- Sixty a year, one for each aircraft.
- Closes the front of a drone's fuselage from below and carries the battery's front support. The battery lifts out through the upper shell.
- Datum: y aft from the wing's main tube, z up from the seam with the upper shell.
- The upper shell's half width at the seam: 33 at y −460, 64 at −400, 87 at −310, 98 at −190. Its nose tip is at y −494.
- The belly frame meets the rear edge at y −97, where the hull is about 95 deep. Its lip laps 10 inside the chin and is bonded there.
- A strip 12 high and 1.2 thick, bonded inside the upper shell, reaches 6 below the seam as far aft as the rear former. The chin is pushed over it and bonded.
- Two plywood formers are bonded in at y −347 and −120.
- Clear inside: a battery tray 112 wide at z −46, with ribs down to z −72 from y −265 aft, 38 each side of the middle.
- At 4 g the front former pushes down with 120 N.
- Outdoors, −10 to +50 °C, gravel thrown up on landing.

The front former hangs 227 mm ahead of the bulkhead, so its 120 N bends this shell with 27 N m. The upper shell is weakened there by the battery's opening, so I let the chin take it all. As a half ring of about 95 mm radius and 2 mm wall it sees roughly 3 MPa, which ASA bears in the heat.

It is vacuum-formed, trimmed and painted. The depth grows from 33 mm at y −460 to 88 mm at y −190, which clears the ribs. The flanks narrow with depth, so the piece leaves its form freely.

I leave it without any opening: nothing needs to pass, and an unbroken channel is stiffest. Both the seam and the rear edge are cut 0.09 mm short for the adhesive.

The part in FreeCAD (millimetres):

```python
"""Chin shell."""

import math
import FreeCAD as App
import Part
from FreeCAD import Vector

NOSE = -494
HULL_ROWS = [  # y, half width, height over the seam, depth under it
    (-460, 33, 38, 33), (-400, 64, 65, 57), (-310, 87, 90, 75), (-190, 98, 103, 88), (-50, 98, 100, 98),
    (110, 90, 87, 102), (270, 76, 73, 90), (440, 57, 56, 65), (640, 36, 37, 38), (870, 24, 22, 24)]
HULL_FULLNESS, HULL_DRAFT = 2.3, 0.035
SHELL_WALL = 2
SEAM = 0.09  # a formed piece is trimmed this far short of each seam, for the bond
BELLY_FRONT = -97


def spline(points, parameters):
    curve = Part.BSplineCurve()
    curve.interpolate(Points=points, Parameters=parameters)
    return curve


hull_curve = spline([Vector(), *(Vector(*row[1:]) for row in HULL_ROWS)],
                    [0.0, *(math.sqrt(row[0] - NOSE) for row in HULL_ROWS)])


def hull_point(y, angle):
    """On the lower half; the angle runs from the port seam to the starboard one."""
    size = hull_curve.value(math.sqrt(y - NOSE))
    across, up = math.cos(math.radians(angle)), math.sin(math.radians(angle))
    full = (abs(across) ** HULL_FULLNESS + abs(up) ** HULL_FULLNESS) ** (-1 / HULL_FULLNESS)
    z = size.z * up * full
    return Vector((size.x - HULL_DRAFT * z) * across * full, y, -z)


def hull_normal(y, angle):
    lengthwise = hull_point(y + 0.01, angle) - hull_point(y, angle)
    around = hull_point(y, angle + 0.1) - hull_point(y, angle - 0.1)
    return around.cross(lengthwise).normalize()


def hull_arch(y, inset=0, past=0):
    """Half a section, inset from the skin; its ends reach past the seam."""
    shift, points = inset * max(0, 1 - (y - NOSE) / 60), []
    for angle in range(0, 181, 10):
        normal = hull_normal(y, angle)
        flat = Vector(normal.x, 0, normal.z)
        points.append(hull_point(y, angle) + Vector(0, shift, 0) - flat * ((inset + shift * normal.y) / flat.Length ** 2))
    drop = min(past, abs(points[1].z) / 4)
    return [Vector(points[0].x, points[0].y, drop), *points[1:-1], Vector(points[-1].x, points[-1].y, drop)]


def hull_stations(y0, y1):
    first, last = math.sqrt(max(y0 - NOSE, 0.3)), math.sqrt(y1 - NOSE)
    steps = max(4, round((last - first) / 1.1))
    return [NOSE + (first + (last - first) * k / steps) ** 2 for k in range(steps + 1)]


def hull(y0, y1, inset=0, past=0):
    """The lower half of the fuselage's body from y0 to y1."""
    sections = []
    for y in hull_stations(y0, y1):
        arch = hull_arch(y, inset, past)
        curve = spline(arch, [float(k) for k in range(len(arch))])
        sections.append(Part.Wire([curve.toShape(), Part.LineSegment(arch[-1], arch[0]).toShape()]))
    return Part.makeLoft(sections, True, False, False, 8)


shell = hull(NOSE, BELLY_FRONT).cut(hull(NOSE, BELLY_FRONT + 2, SHELL_WALL, 1))
trim = Part.makeBox(300, BELLY_FRONT - NOSE - 2 * SEAM, 150 - SEAM, Vector(-150, NOSE + SEAM, -150))

result = shell.common(trim)
Part.show(result)
```
